A battery cell lies along the inside of a prosthetic shin's front wall. Two identical clips, one at each end, are to locate it.

- Cell: a smooth cylinder, 19 mm across and 68 mm long, 50 g.
- It is pushed in by hand, square to the wall, and must be replaceable in service.
- The clips stop it from sliding either way along its length.
- A strap round the cell's middle takes the shocks of falls; the clips only have to hold it in normal use.
- The wall is painted cast aluminium and may not be drilled for the clips.
- A damper swings behind the cell, so the cell's far side must stay within 24 mm of the wall.
- Leads leave one end of the cell on the side away from the wall; keep that half of the end open.
- 2,000 clips a year.

A C-shaped spring clip lets the cell snap in and out by hand. Moulded in PC-ABS, it needs no other part, and its flat foot, 14 mm wide, is bonded to the undrilled wall.

The bore is 19 mm and the mouth 17.6 mm, so each jaw opens by 0.7 mm. With jaws 1.7 mm thick and about 12 mm long, the strain is 1.5 × 1.7 × 0.7 / 12² = 1.2 %, which the material takes repeatedly. The jaws' ends flare to lead the cell in.

An end wall 1.6 mm thick stops the cell endwise. It rises only to the cell's centre, so the leads pass above it. The foot holds the cell 2 mm off the wall, and its far side lies at 21 mm.

The clip is 10 mm long without its end wall, and drafted along the cell's axis. It leaves a plain two-part mould in that direction without slides.

The part in CadQuery (millimetres):

```python
"""Cell clip. A C that the cell snaps into, with a wall that stops its end; its foot lies on y = 0 and the cell runs along z."""

import math
import cadquery as cq

CELL_D = 19
CLIP_BASE = 2
CLIP_W = 10
CLIP_WALL = 1.6
CLIP_MOUTH = 17.6


def post(d, z0, z1, x=0, y=0, draft=0):
    """A round from z0 to z1, which narrows toward z1 by its draft."""
    h = z1 - z0
    return cq.Workplane(obj=cq.Solid.makeCone(d / 2, d / 2 - h * math.tan(math.radians(draft)), h, cq.Vector(x, y, z0)))


def mouth(by):
    """The corners of the mouth, with its sides moved outward by a distance."""
    lean = math.atan2(0.6, 1)
    side = [
        (CLIP_MOUTH / 2 + by, centre - by),
        (CLIP_MOUTH / 2 + by, centre + 4.2 - by * math.tan(lean / 2)),
        (CLIP_MOUTH / 2 + 0.6 + by * math.tan(math.pi / 4 - lean / 2), centre + 5.2 - by),
        (15, centre + 5.2 - by),
        (15, 30),
    ]
    return side + [(-x, y) for x, y in side[::-1]]


centre = CLIP_BASE + CELL_D / 2

foot = (
    cq.Workplane("XY", origin=(0, 2, 0))
    .rect(14, 4)
    .workplane(offset=CLIP_W)
    .rect(13.8, 3.8)
    .loft(ruled=True)
)
opening = (
    cq.Workplane("XY")
    .polyline(mouth(0))
    .close()
    .workplane(offset=CLIP_W)
    .polyline(mouth(0.1))
    .close()
    .loft(ruled=True)
)
wall = (
    cq.Workplane("XY", origin=(0, centre / 2, 0))
    .rect(14, centre)
    .workplane(offset=-CLIP_WALL)
    .rect(13.8, centre - 0.2)
    .loft(ruled=True)
)

clip = (
    post(CELL_D + 2 * CLIP_WALL + 0.2, 0, CLIP_W, 0, centre, draft=0.6)
    .union(foot)
    .cut(post(CELL_D, 0, CLIP_W, 0, centre, draft=-0.6))
    .cut(opening)
    .union(wall)
)

result = clip
```
